Behind the beam of a measuring bridge, five 3 mm air tubes and two 3.5 mm cables have to cross from the left leg to the right without hanging into the work. Take x from the middle between the brackets, y backward from the legs' rear faces, and z from the beam's underside. The legs' inner sides are at x −260 and 259. Flat brackets reach in from both, with their rear faces at y 2 and 4.5 mm holes at x ±168 and ±234, z −24.

The carriage's body passes at y −4.5 and its cover above z 8. Work may stand as high as z −88. The bundle needs a clip near the right end. Nothing but the lines loads it, and 300 are made a year.

Seven loose lines need a floor and two sides along half a metre, and a folded channel gives that with its own stiffness. It is cut from 1.5 mm 5052-H32, folded twice and powder coated, since it shows from behind.

The channel is 496 mm long, so 11 mm or more stay free at each leg. Inside it is 42 mm wide, enough to lay the lines side by side and still reach the clip's screw. The front wall is 34 mm high and takes the four bracket screws 15 mm above the floor; the rear lip is 26 mm high.

With its holes in line with the brackets, the floor is at z −39 and the front wall ends at z −5. That is 13 mm below the carriage's cover and well above the tallest work. One hole in the floor at x 140 holds the clip.

The part in CadQuery (millimetres):

```python
"""Cable track. Here y counts from the front wall's outer face and z from the floor's underside: the origin is at x 0, y 2, z -39 of the brief."""

import cadquery as cq

SIDES = (-1, 1)
SHEET = 1.5
BEND_R = 2
TRACK_HALF = 248
TRACK_W = 45
TRACK_H = (34, 26)
TRACK_SCREWS = (168, 234)
TRACK_SCREW_Z = 15
TRACK_CLIP = (140, 29.5)
CLIP_BIG = 16
CLEAR = {3: 3.4, 4: 4.5, 5: 5.5, 6: 6.6, 8: 9, 10: 11}

TRACK_SECTION = [
    (0, TRACK_H[0]),
    (0, 0),
    (TRACK_W, 0),
    (TRACK_W, TRACK_H[1]),
    (TRACK_W - SHEET, TRACK_H[1]),
    (TRACK_W - SHEET, SHEET),
    (SHEET, SHEET),
    (SHEET, TRACK_H[0]),
]
TRACK_HOLES = [(i * u, TRACK_SCREW_Z) for i in SIDES for u in TRACK_SCREWS]
TRACK_CLIP_HOLE = (TRACK_CLIP[0], TRACK_CLIP[1] - CLIP_BIG / 2 - 7)

# Bent sheet
track = (
    cq.Workplane("YZ", origin=(-TRACK_HALF, 0, 0))
    .polyline(TRACK_SECTION)
    .close()
    .extrude(2 * TRACK_HALF)
)
track = track.edges(
    cq.selectors.BoxSelector((-1, SHEET / 2, SHEET / 2), (1, TRACK_W - SHEET / 2, SHEET * 1.5))
).fillet(BEND_R)
track = track.edges("|X and <Z").fillet(BEND_R + SHEET)

# Screw holes in the front wall
track = (
    track.copyWorkplane(cq.Workplane("XZ"))
    .pushPoints(TRACK_HOLES)
    .circle(CLEAR[4] / 2)
    .cutBlind(-(SHEET + 1))
)

# Clip hole in the floor
track = (
    track.copyWorkplane(cq.Workplane("XY"))
    .pushPoints([TRACK_CLIP_HOLE])
    .circle(CLEAR[4] / 2)
    .cutBlind(SHEET + 1)
)

result = track
```
